- The upper end of a rear damper on a 1/24 model car swings on this part.
- Measured from the rear face of the damper tower: the tower is 2.8 mm thick there, with an M1.6 thread right through.
- The damper's eye is 2.4 mm thick and reamed to 2.5 mm. It must swing freely after the part is tightened.
- A bar passes 2.5 mm above the axis; the part is reached from behind.
- Load: up to 12 N across the eye, when a wheel takes a knock.
- Indoors, dusty; greased at assembly.
- 600 are needed a year.

The part has to clamp hard on the tower yet leave the eye loose, so it is a screw with a shoulder. The shoulder is 2.6 mm long against the eye's 2.4 mm, which leaves 0.2 mm of end play, and 2.47 mm across in the 2.5 mm bore.

The M1.6 end is 2.8 mm long, flush with the front of the tower. A 0.85 mm relief beside the shoulder lets the shoulder seat on the tower's face. The weakest section is the root of that relief, about 1.15 mm across: 12 N at the eye's middle, 1.3 mm out, gives 15.6 / 0.147 = 106 MPa.

The head, 3.8 mm across and 1 mm high, retains the eye and passes 0.6 mm under the bar. It takes a 1.3 mm key.

Stainless 303 turns well and needs no plating on the running surface. The thread end is turned first; the head is then faced, drilled and broached from soft jaws.

The part in OpenSCAD (millimetres):

```openscad
// Shoulder screw. The origin is on its axis, under the head; the thread points to -z, and the tower's rear face lies at z = -2.6.

$fn = 96;

M16 = 1.6;
PITCH = 0.35;
RELIEF = 0.85;  // length of the groove or plain run-out between a cut thread and its shoulder
SHOULDER = 2.47;
SHOULDER_THREAD = 2.8;
SHOULDER_HEAD = [3.8, 1];
SHOULDER_LENGTH = 2.6;
BALL_KEY = 1.3;
eps = 0.01;

// The profile of a threaded end, from its shoulder through the relief to the axis at its tip.
function thread_end(d, shoulder, tip) =
    let (way = tip > shoulder ? 1 : -1, root = d / 2 - 0.65 * PITCH, flank = d / 2 - root)
    [
        [root, shoulder],
        [root, shoulder + way * RELIEF],
        [d / 2, shoulder + way * RELIEF],
        [d / 2, tip - way * flank],
        [root, tip],
        [0, tip]
    ];

module hexagon(across_flats) {
    circle(r = across_flats / 2 / cos(30), $fn = 6);
}

// A hexagon socket, broached into a drilled hole.
module key_socket(size, top, depth) {
    r = size / 2;
    translate([0, 0, top - depth])
        linear_extrude(depth + eps)
            hexagon(size);
    translate([0, 0, top])
        rotate([0, 0, 180 / $fn])
            rotate_extrude()
                polygon([[0, eps], [r, eps], [r, -depth], [0, -depth - r / tan(59)]]);
}

module shoulder_screw(length) {
    head = SHOULDER_HEAD[0] / 2;
    height = SHOULDER_HEAD[1];
    difference() {
        rotate_extrude()
            polygon(concat(
                [
                    [0, height],
                    [head - 0.2, height],
                    [head, height - 0.2],
                    [head, 0],
                    [SHOULDER / 2, 0],
                    [SHOULDER / 2, -length]
                ],
                thread_end(M16, -length, -length - SHOULDER_THREAD)
            ));
        key_socket(BALL_KEY, height, 0.9);
    }
}

shoulder_screw(SHOULDER_LENGTH);
```
